Inner frame of a dashboard robot; it ties two boards and a battery to the case. Datum: middle of the case's underside, z up, face toward -y.

- Case bosses clamp it between y = 0 and 1.2, with 1.7 mm screws at x = ±17.1, z = 5.4 and 31. The lower front bosses, 3.6 across, can locate it. The rear bosses are 5.7 across.
- Inside the case, the floor is at z = 1.3 and the wall at radius 20.5 beside the lower bosses, 19.4 at z = 34.3.
- Upright board: 30 wide, z = 5 to 32.5, y = -10.2 to -9.2, with side notches 1.0 deep and 4.8 high at z = 17.4. It must attach without tools. A bezel lies against its front, with recesses 4.2 high and 2.1 deep at the notches.
- Flat board: 26 wide, 1.0 ±0.1 thick, underside at z = 2.6, front edge at y = 1.3; it slides in from behind, and the case's back wall, 0.15 behind it, then keeps it in.
- Five leads run between the boards, low down. A plug on the upright board at z = 29.7 is fitted by finger from behind.
- Pouch cell: 20 x 26.5 x 6, foot at z = 8.3, front at y = 1.7, held by tape.
- Speaker's back at y = 12.5.
- 5 g shake, -20 to 70 °C, 50,000 a year.

With two boards and a cell to hold, one ABS injection moulding replaces several brackets and their screws. ABS is stiff, and springy enough for snap hooks.

The base is a 1.2 mm plate that fills the gap between the case bosses, so the case screws clamp it. Cups of 3.8 mm bore on its lower ears slip over the front bosses and set its position.

Side walls 1.5 mm thick run forward and bear on the upright board. A hook on each passes the board's notch and catches its front face with 0.2 mm play. Windows behind the hooks let the mould form their barbs.

At the rear, walls 21 mm apart and a 1 mm shelf form the cell's bay. Below, two rails 8 mm long hold the flat board in 1.25 mm slots, enough for its thickest laminate.

An arch 23.4 mm wide, open below, passes the leads, so the frame can go on after they are plugged in. A notch in the top edge gives room at the upper plug.

The part in CadQuery (millimetres):

```python
"""Chassis: the frame. The main board is the upright one, the charge board the flat one."""

import math
import cadquery as cq

DRAFT, SHUT_OFF = 0.6, 3.2  # degrees, on plastic and where steel shuts on steel
WALL = 1.2
CHAMFER = 0.4  # lead-in of seats and pockets
CROWN_Z = 44.6
CLEAR_D = 2.1
BOSS_D = 3.6
CASE_SCREW_X, CASE_SCREW_ZS = 17.1, (5.4, 31)
POCKET_Y = -12.3
GLASS_T = 1.4
FOAM_SQUEEZED = 0.35
GLASS_Y = POCKET_Y + FOAM_SQUEEZED
BOARD_T = 1.0
MAIN_Y = GLASS_Y + GLASS_T + FOAM_SQUEEZED
CHARGE_W = 26
CHARGE_Z = 2.6
CHASSIS_W, CHASSIS_ZS, SIDE_T = 30, (2.4, 34.4), 1.5
PLATE_T, EAR_D = 1.2, 4
CUP_D, CUP_H, CUP_PLAY = 5.7, 1.1, 0.1  # the lower ears sit over the front shell's bosses and locate the chassis
TAB_Y, TAB_Z = -12.2, 32.9  # reaches over the main board's upper corner
ARCH_W, ARCH_Z = 23.4, 7.2
TOP_NOTCH_W, TOP_NOTCH_Z = 10, 25.5  # finger room at the upper plug
SIDE_YS = (-6.9, -1.6)
RECESS_ZS, RECESS_D = (24.6, 29.5), 0.4
SLOT_YS, SLOT_ZS = (-4.9, -3.2), (25.1, 27.4)
WINDOW_ZS, FOOT_WINDOW_ZS = (9.8, 14), (3.4, 5.2)
HOOK_Z, HOOK_W, HOOK_T, HOOK_L, HOOK_BARB = 17.4, 3.6, 1.2, 1.7, 0.4
PANEL_ZS, PANEL_X = (15, 24), 15.3  # the raised middle of the side wall
HOOK_PLAY, CHANNEL_W = 0.2, 1.5  # takes laminate of 1.0 +-0.1
BAY_D, SHELF_T, GUIDE_ZS, GUIDE_L = 7, 1.0, (22.5, 26.6), 3
RAIL_GRIP, RAIL_T, RAIL_L, RAIL_PLAY = 0.8, 1.25, 8, 0.15
SLOT_PLAY = 0.25
CELL_W = 20
CELL_PLAY = 0.5


def forward(y):
    """Workplane across the case at y; it extrudes toward the face."""
    return cq.Workplane("XZ", origin=(0, y, 0))


def rise(run, angle=DRAFT):
    return abs(run) * math.tan(math.radians(angle))


def span(workplane, xs, ys):
    """A rectangle between two x and two y."""
    wide, high = abs(xs[1] - xs[0]), abs(ys[1] - ys[0])
    return workplane.moveTo(sum(xs) / 2, sum(ys) / 2).rect(wide, high)


def about(middle, size):
    return middle - size / 2, middle + size / 2


def side_windows(reach):
    """The recess with its slot and the windows of the chassis's right wall, reaching out to x = reach."""
    floor, inside = CHASSIS_W / 2 - RECESS_D, CHASSIS_W / 2 - SIDE_T - 0.1
    windows = span(cq.Workplane("YZ", origin=(floor, 0, 0)), SIDE_YS, RECESS_ZS).extrude(reach - floor)
    for ys, zs in ((SLOT_YS, SLOT_ZS), (SIDE_YS, WINDOW_ZS), (SIDE_YS, FOOT_WINDOW_ZS)):
        windows = windows.union(span(cq.Workplane("YZ", origin=(inside, 0, 0)), ys, zs).extrude(reach - inside))
    return windows


def hook_channel():
    """The window behind each hook, through which the mould forms its barb."""
    outer, start = PANEL_X - HOOK_T, MAIN_Y - HOOK_PLAY
    sections = []
    for y in (start, PLATE_T):
        lean = rise(y - start, SHUT_OFF)
        xs = (outer - CHANNEL_W - lean, outer + rise(y - start))
        sections.append(span(forward(y), xs, about(HOOK_Z, HOOK_W + 0.2 + 2 * lean)).val())
    channel = cq.Workplane(obj=cq.Solid.makeLoft(sections, True))
    return channel.mirror("YZ", union=True)


x, board_back = CHASSIS_W / 2, MAIN_Y + BOARD_T
bay, rail = CELL_W / 2 + CELL_PLAY, CHARGE_W / 2

# the right half, then its mirror image
plate = forward(PLATE_T)
chassis = (
    span(plate, (0, x), CHASSIS_ZS).extrude(PLATE_T)
    .union(span(forward(PLATE_T), (x, PANEL_X), PANEL_ZS).extrude(PLATE_T))
    .union(span(forward(PLATE_T), (rail - RAIL_GRIP, rail + WALL), (CHARGE_Z - RAIL_T, CHASSIS_ZS[0])).extrude(PLATE_T))
)
for z, size in zip(CASE_SCREW_ZS, (CUP_D, EAR_D)):  # ears, clamped between the shells' bosses
    chassis = (
        chassis.union(span(forward(PLATE_T), (x, CASE_SCREW_X), about(z, size)).extrude(PLATE_T))
        .union(forward(PLATE_T).moveTo(CASE_SCREW_X, z).circle(size / 2).extrude(PLATE_T))
        .cut(forward(PLATE_T).moveTo(CASE_SCREW_X, z).circle(CLEAR_D / 2).extrude(PLATE_T))
    )
arch = span(forward(PLATE_T), about(0, ARCH_W), (-ARCH_Z, ARCH_Z)).extrude(PLATE_T).edges("|Y").fillet(1)
top_notch = span(forward(PLATE_T), about(0, TOP_NOTCH_W), (TOP_NOTCH_Z, CROWN_Z)).extrude(PLATE_T).edges("|Y").fillet(2)
chassis = chassis.cut(arch).cut(top_notch)

# side wall, which bears on the main board
chassis = chassis.union(
    span(forward(0), (x - SIDE_T, x), CHASSIS_ZS).extrude(-board_back, taper=DRAFT)
).union(
    span(forward(0), (x - SIDE_T / 2, PANEL_X), PANEL_ZS).extrude(-board_back, taper=DRAFT)
)

# tab
chassis = chassis.union(
    span(
        forward(board_back),
        (x - SIDE_T + rise(board_back), x - rise(board_back)),
        (TAB_Z, CHASSIS_ZS[1] - rise(board_back)),
    ).extrude(board_back - TAB_Y, taper=SHUT_OFF)
)

# cup with its lead-in
cup_r = BOSS_D / 2 + CUP_PLAY
chassis = chassis.union(
    forward(0).center(CASE_SCREW_X, CASE_SCREW_ZS[0]).circle(CUP_D / 2).circle(cup_r).extrude(CUP_H)
).cut(
    forward(-CUP_H).center(CASE_SCREW_X, CASE_SCREW_ZS[0]).circle(cup_r + CHAMFER).extrude(-CHAMFER, taper=45)
)

# hook over the main board's edge
inner, outer, catch = PANEL_X - HOOK_T, PANEL_X - rise(board_back), MAIN_Y - HOOK_PLAY
hook = (
    cq.Workplane("XY", origin=(0, 0, HOOK_Z))
    .polyline([
        (inner, board_back),
        (inner, catch),
        (inner - HOOK_BARB - 0.1, catch),
        (inner - HOOK_BARB - 0.1, catch - 0.4),
        (inner + 0.2, MAIN_Y - HOOK_L),
        (outer, MAIN_Y - HOOK_L),
        (outer, board_back),
    ])
    .close()
    .extrude(HOOK_W / 2, both=True)
)
chassis = chassis.union(hook)

# wall of the cell's bay
chassis = chassis.union(
    span(forward(PLATE_T), (bay, bay + WALL), (ARCH_Z, CHASSIS_ZS[1])).extrude(-BAY_D, taper=DRAFT)
)

# guide that leads the cell in
chassis = chassis.union(
    span(forward(PLATE_T + BAY_D), (bay + rise(BAY_D), bay + WALL - rise(BAY_D)), GUIDE_ZS).extrude(-GUIDE_L, taper=DRAFT)
)

# rail for the charge board
charge_rail = span(
    forward(PLATE_T), (rail - RAIL_GRIP, rail + WALL), (CHARGE_Z - RAIL_T, CHARGE_Z + BOARD_T + RAIL_T)
).extrude(-RAIL_L, taper=DRAFT)
for grow, depth, angle in ((rise(RAIL_L), RAIL_L, DRAFT), (CHAMFER, CHAMFER, 45)):  # slot and its lead-in, from the mouth
    slot = span(
        forward(PLATE_T + RAIL_L),
        (0, rail + RAIL_PLAY + grow),
        about(CHARGE_Z + BOARD_T / 2, BOARD_T + SLOT_PLAY + 2 * grow),
    ).extrude(depth, taper=angle)
    charge_rail = charge_rail.cut(slot)
chassis = chassis.union(charge_rail)

chassis = chassis.cut(side_windows(x + 1)).mirror("YZ", union=True)

# shelf between the cell and the charge board
chassis = chassis.union(
    span(forward(PLATE_T), about(0, 2 * bay + WALL), (ARCH_Z, ARCH_Z + SHELF_T)).extrude(-BAY_D, taper=DRAFT)
)
chassis = chassis.cut(hook_channel())

result = chassis
```
